The back of a robot's hand needs a lid over its electronics. Distances run from the wrist's centre toward the fingers.

- Palm: an open tray with a flat rim, 54 mm wide at 40, 82 at 62 and 78 at 124, before its corners are rounded. The cover sits on that rim. The tray's floor is 13 below it. The finger end has no wall: four finger actuators lie there, their tops level with the rim.
- Screws come through the floor from the palm side: two 2.9 mm tapping screws at 52, 14 either side of the middle, reaching 8 mm into the tray.
- Circuit board: 70 × 40 mm, centred at 82, its underside level with the rim and its top 1.6 above; its solder pins stand 2.4 above the rim.
- Knocks against totes and shelves; no other load.
- No screws to be seen on the back.
- Left and right hands take the same part. 200 a year.

The screws have to come from the palm side, so two 7 mm posts reach down from the cover to the tray's floor, 13 mm below the rim. Their 2.3 mm pilot holes are 11 mm deep. Both stand on the wrist side of the board. The finger end simply rests on the ends of the side walls and on the actuators, which is the price of having only two screws.

The outline follows the palm's, and the back draws in as it rises, so edges slide off a tote. It is 10 mm high with a wall of about 2 mm. In the middle that leaves 5.6 mm over the solder pins.

It is printed in PA12, which is tough enough for knocks and makes posts and shell in one go; 200 small lids a year are few to set against a mould. The shape is symmetrical across the hand, so one part serves both. It is painted to match the other covers.

CAD program (build123d, mm):

```python
"""Hand cover. The origin is the wrist's centre. The fingers point along -z, and the back of the hand faces +x; the palm's rim lies at x = 10."""

import math
from build123d import *

SIDE = Plane.YZ
PILOT_HOLE = 2.3  # for a 2.9 screw in plastic


def both(*points):
    """The points, then their mirror images across u = 0 in reverse order."""
    return [*points, *((-p[0], *p[1:]) for p in reversed(points))]


def outline(*corners, bevelled=False):
    """A face through corners (u, v) or (u, v, radius); bevelled, the third number is a chamfer."""
    ends, edges = [], []
    for k, corner in enumerate(corners):
        p = Vector(*corner[:2])
        a, b = ((Vector(*corners[i % len(corners)][:2]) - p).normalized() for i in (k - 1, k + 1))
        r, half = corner[2] if len(corner) > 2 else 0, math.radians(a.get_angle(b)) / 2
        back = r if bevelled else r / math.tan(half)
        ends.append((p + a * back, p + b * back))
        if r:
            edges.append(Edge.make_line(*ends[-1]) if bevelled else Edge.make_three_point_arc(ends[-1][0], p + (a + b).normalized() * (r / math.sin(half) - r), ends[-1][1]))
    return Face(Wire(edges + [Edge.make_line(ends[k - 1][1], ends[k][0]) for k in range(len(ends))]))


def disc(d, u=0, v=0):
    return Face(Wire.make_circle(d / 2, Plane((u, v, 0))))


def pad(on, face, a, b, mode=Mode.ADD):
    """Extrudes a sketch, or several, from depth a to depth b."""
    extrude([on.offset(a) * f for f in (face if isinstance(face, list) else [face])], amount=b - a, dir=on.z_dir, mode=mode)


def pocket(on, face, a, b):
    pad(on, face, a, b, Mode.SUBTRACT)


def holes(on, points, d, a, b):
    pocket(on, [disc(d, *p) for p in points], a, b)


PALM_TOP = -40
HAND_COVER_SCREWS = both((14, -52))


def palm_outline(inset=0):
    return outline(*both((39 - inset, -124 + inset, 4), (41 - inset, -62, 30), (27 - inset, PALM_TOP - inset, 8)))


with BuildPart() as part:
    loft([SIDE.offset(x) * palm_outline(draw) for x, draw in ((10, 0), (15.5, 1.5), (20, 7))])
    loft([SIDE.offset(x) * palm_outline(draw) for x, draw in ((10, 2), (14.5, 3.2), (18, 8))], mode=Mode.SUBTRACT)
    pad(SIDE, [disc(7, *p) for p in HAND_COVER_SCREWS], -3, 19)
    holes(SIDE, HAND_COVER_SCREWS, PILOT_HOLE, -3, 8)

result = part.part
```
